Kit-built robot cars need a tyre that makes their wheel 70 mm across and grips indoor floors: with 5 N on the wheel it must pass on 2.2 N of pull, a friction of at least 0.44. It fits a hard plastic rim 59 mm across and 9.6 mm wide, with a bead 0.3 mm high and 0.8 mm wide at its foot, centred 5 mm from the rim's outer edge, and it must neither creep round the rim nor walk off it, yet go on by hand without glue. The yearly need is 200,000.

Friction of 0.44 on smooth floors calls for soft rubber, and natural rubber also stretches over a rim without tearing. The tyre is compression moulded, parted through the groove for the rim's bead, and stripped off the core by stretching.

Its free bore is 57.6 mm, 1.4 mm under the rim. That is a stretch of 2.4%, to grip without glue. The groove matches the bead and keeps the tyre from moving sideways. Chamfers of 0.8 mm at both edges of the bore help it over the rim.

The tyre is 10 mm wide, so it covers the 9.6 mm rim. The tread's 70 mm is its fitted size; the mould must allow about 1 mm for the stretch. Sixty cross grooves, 1.4 mm wide and 1.1 mm deep, leave ribs about 2.3 mm wide, whose edges bite on carpet and dusty floors. The flanks lean by 10° and the groove floors are rounded, so the ribs are thicker at the root and don't start to tear there.

The model, in build123d:

```python
"""Tyre. z = 0 is its outer side, 0.4 mm beyond the rim's outer edge, so the groove for the bead is centred at z = 5.4."""

from build123d import *

TYRE_D, TYRE_W, TYRE_EDGE_R, TYRE_LEAD_IN = 70, 10, 0.4, 0.8
TREAD_RIBS, GROOVE_W, GROOVE_DEPTH, GROOVE_FLANK, GROOVE_R = 60, 1.4, 1.1, 10, 0.25
TREAD_PHASE = 4
RIM_D = 59
TYRE_STRETCH = 1.4  # the bore is this much smaller than the rim; the tread has its fitted size
BEAD_CREST, BEAD_H = 0.2, 0.3  # keys the tyre on the rim
SPOKE_Z0 = 5.4


def bead(radius):
    """The section of the bead between rim and tyre, from below."""
    crest, foot = BEAD_CREST / 2, BEAD_CREST / 2 + BEAD_H
    return [(radius, SPOKE_Z0 - foot), (radius + BEAD_H, SPOKE_Z0 - crest), (radius + BEAD_H, SPOKE_Z0 + crest), (radius, SPOKE_Z0 + foot)]


inner, outer = (RIM_D - TYRE_STRETCH) / 2, TYRE_D / 2
with BuildPart() as tyre:
    with BuildSketch(Plane.XZ) as section:
        Polygon((outer, 0), (outer, TYRE_W), (inner + TYRE_LEAD_IN, TYRE_W), (inner, TYRE_W - TYRE_LEAD_IN),
                *reversed(bead(inner)), (inner, TYRE_LEAD_IN), (inner + TYRE_LEAD_IN, 0), align=None)
        fillet(section.vertices().group_by(Axis.X)[-1], TYRE_EDGE_R)
    revolve(axis=Axis.Z)
    # Cross grooves between the ribs of the tread
    with BuildSketch(mode=Mode.PRIVATE) as groove:
        Trapezoid(GROOVE_W, GROOVE_DEPTH, 90 - GROOVE_FLANK, rotation=90, align=(Align.CENTER, Align.MIN))
        fillet(groove.vertices().group_by(Axis.X)[0], GROOVE_R)
    with BuildSketch():
        with PolarLocations(outer, TREAD_RIBS, start_angle=TREAD_PHASE):
            add(groove.sketch)
    extrude(amount=TYRE_W, mode=Mode.SUBTRACT)

result = tyre.part
```
